This wheel carries a pool robot's rubber track. On the right it is driven from inside and drives the track; on the left the track turns it. Datum: the axle; z outward from the wheel's inner plane.

- Turns on a fixed plastic bushing, 32.0 mm across at z = 2, tapering to 31.4 at z = 32. The bushing's flange ends at z = 2; a retaining disc starts at z = 32.
- Two pinions, on the right side only, module 2, 14 teeth, 20 degrees, 40 mm off the axle, z = 0 to 11. Their screw heads reach z = 14.5. Tooth force up to 200 N in a jam.
- Track from z = 14 to 46: belt 3.8 mm thick, from radius 63.5 to 67.3, its pitch line at radius 65. Inner lugs at 10.4 mm pitch when stretched, 3.7 mm high, 5.4 mm thick at the pitch line and 3 at the tip, ending at z = 42.7.
- The track must not walk off either way.
- A side panel lies at z = 46.5.
- Sandy pool water, about 25 rpm, no grease.
- The same piece fits left and right: 60,000 a year.

A 14-tooth pinion 40 mm off centre asks for an internal ring of 14 + 40 = 54 teeth at module 2. I mould it in one with the wheel, in acetal, which runs wet and hardly swells. The ring is 12 mm wide, with 2.3 mm of rim behind the roots for the 200 N.

Outside, 39 teeth on a 65 mm pitch radius give 10.5 mm, which suits the stretched track. A flange of 62.5 mm radius stops the lugs on the inner side. On the outer side a 2 mm tab closes every third gap, 0.3 mm beyond the lugs' ends. The mould reaches under those tabs through the flange, so no slides are needed.

The web starts at z = 17, clear of the screw heads, and is opened into four ribbed spokes. The bore follows the bushing's taper with 0.4 mm on the diameter, so that sand can pass, and the hub has 0.3 mm at each end.

The part in CadQuery (millimetres):

```python
"""Front wheel. Four spokes, track teeth outside and the ring gear inside."""

import math
import cadquery as cq

BELT = 3  # twice the distance from the track's pitch line to the belt's inner face
LUG_HEIGHT = 3.7
FRONT_PITCH_R = 65
FRONT_TEETH = 39
KEEPER, KEEPER_EVERY = 2, 3  # a tab closes every third gap of a wheel outboard of the track's lugs
MODULE = 2
RING_TEETH = 54
BACKLASH = 0.3
RING_WIDTH = 12
WHEEL_WEB = 17
GEAR_X = 149
WHEEL_END = 194
STUB_END = 181
HUB_R = 16
PLAY = 0.2
DRAFT = 0.6


def tan(degrees):
    return math.tan(math.radians(degrees))


def polar(radius, degrees):
    return radius * math.cos(math.radians(degrees)), radius * math.sin(math.radians(degrees))


def rect(u0, u1, v0, v1):
    return [(u0, v0), (u1, v0), (u1, v1), (u0, v1)]


def drawn_in(corners, inset):
    """The counterclockwise polygon through corners, drawn in by inset."""
    points = [cq.Vector(*c) for c in corners]
    moved = []
    for k, point in enumerate(points):
        come = (point - points[k - 1]).normalized()
        go = (points[(k + 1) % len(points)] - point).normalized()
        tip = point + cq.Vector(-come.y - go.y, come.x + go.x) * (inset / (1 + come.dot(go)))
        moved.append((tip.x, tip.y))
    return moved


def prism(corners, start, end, draft):
    """A polygon drawn out from start to end along z; it narrows toward end by the draft."""
    return (
        cq.Workplane("XY", origin=(0, 0, start))
        .polyline(corners).close()
        .workplane(offset=end - start)
        .polyline(drawn_in(corners, abs(end - start) * tan(draft))).close()
        .loft(ruled=True)
    )


def turned(corners):
    """A profile (r, z) revolved about z."""
    return cq.Workplane("XZ").polyline(corners).close().revolve(360, (0, 0), (0, 1))


def gear_outline(teeth, root, tip, thicker, inset):
    """Involute teeth at 20 degrees, the first on +x; each flank is an arc through three points of its involute."""
    pitch_r = MODULE * teeth / 2
    base = pitch_r * math.cos(math.radians(20))
    middle = (root + tip) / 2

    def involute(r):
        return math.sqrt(r * r / base**2 - 1) - math.acos(base / r)

    def half_angle(r):
        return math.degrees((math.pi * MODULE / 2 + thicker) / (2 * pitch_r) + involute(pitch_r) - involute(r) - inset / r)

    def spot(r, side, k):
        return polar(r if r == middle else r - inset, 360 * k / teeth + side * half_angle(r))

    profile = cq.Workplane("XY").moveTo(*spot(root, -1, 0))
    for k in range(teeth):
        if k:
            profile = profile.lineTo(*spot(root, -1, k))
        profile = (
            profile.threePointArc(spot(middle, -1, k), spot(tip, -1, k))
            .lineTo(*spot(tip, 1, k))
            .threePointArc(spot(middle, 1, k), spot(root, 1, k))
        )
    return profile.close().val()


def gear(teeth, root, tip, thicker, width):
    first = gear_outline(teeth, root, tip, thicker, 0)
    last = gear_outline(teeth, root, tip, thicker, width * tan(0.8)).moved(cq.Location((0, 0, width)))
    return cq.Workplane(obj=cq.Solid.makeLoft([first, last], True))


def sprocket_radii(pitch_r):
    return pitch_r - BELT / 2 - LUG_HEIGHT - 0.6, pitch_r - BELT / 2


def sprocket(teeth, pitch_r, start, end):
    """The rim whose teeth stand between the track's lugs; the gaps that carry a keeper are filled here."""
    root, tip = sprocket_radii(pitch_r)
    flanks = ((root, -2), (tip, -1.5), (tip, 1.5), (root, 2))
    corners = [
        polar(r, 360 * k / teeth + math.degrees(w / r))
        for k in range(teeth)
        for r, w in flanks[k % KEEPER_EVERY == 1:4 - (k % KEEPER_EVERY == 0)]
    ]
    return prism(corners, start, end, DRAFT)


def keeper_gaps(teeth, pitch_r, end):
    """The gaps under the keepers, which the mould reaches through the flange."""
    root, tip = sprocket_radii(pitch_r)
    step = 180 / teeth
    gap = [
        polar(r, s * (step - math.degrees(w / r)))
        for r, w, s in ((root + 0.4, 2, -1), (tip + 2, 1.3, -1), (tip + 2, 1.3, 1), (root + 0.4, 2, 1))
    ]
    tool = prism(gap, end - KEEPER, 0, -DRAFT)
    return [tool.rotate((0, 0, 0), (0, 0, 1), (2 * k + 1) * step) for k in range(0, teeth, KEEPER_EVERY)]


def wheel_windows():
    window = (
        cq.Workplane("XY", origin=(0, 0, WHEEL_WEB - 1))
        .polyline([polar(26, -19), polar(47, -29), polar(50, 0), polar(47, 29), polar(26, 19)]).close()
        .extrude(5)
        .edges("|Z and (not >X)").fillet(3)
        .edges("|Z").edges(">X").fillet(40)
    )
    return [window.rotate((0, 0, 0), (0, 0, 1), 45 + 90 * k) for k in range(4)]


ring_r, web, width, hub_end = MODULE * RING_TEETH / 2, WHEEL_WEB, WHEEL_END - GEAR_X, STUB_END - GEAR_X - 0.3
flange = RING_WIDTH + 2

wheel = (
    sprocket(FRONT_TEETH, FRONT_PITCH_R, flange, width)
    .cut(turned([(0, flange), (56, flange), (56.6, width), (0, width)]))
    .union(turned([
        (HUB_R, web), (48.5, web), (50.5, RING_WIDTH), (50.5, 0), (58.8, 0), (59, RING_WIDTH - 0.3),
        (62.5, RING_WIDTH - 0.3), (62.5, flange), (52.4, flange), (50.1, web + 2.5), (HUB_R, web + 2.5),
    ]))
    .cut(gear(RING_TEETH, ring_r - 1.4, ring_r + 1.25 * MODULE, BACKLASH / 2, RING_WIDTH))
)

below_web = turned([(0, 0), (52, 0), (49, web + 1), (0, web + 1)])
for v in (-5, 5):
    rib = prism(rect(HUB_R + 1, 57, v - 1.1, v + 1.1), flange, hub_end - 3, DRAFT).cut(below_web)
    for k in range(4):
        wheel = wheel.union(rib.rotate((0, 0, 0), (0, 0, 1), 90 * k))

bore_r = HUB_R + PLAY
wheel = (
    wheel
    .union(turned([(0, 2.3), (HUB_R + 2.8, 2.3), (HUB_R + 3, web + 1), (HUB_R + 2.8, hub_end), (0, hub_end)]))
    .cut(turned([(0, 2), (bore_r, 2), (bore_r - (hub_end - 2) * tan(DRAFT), hub_end), (0, hub_end)]))
)
for tool in [*wheel_windows(), *keeper_gaps(FRONT_TEETH, FRONT_PITCH_R, width)]:
    wheel = wheel.cut(tool)

result = wheel
```
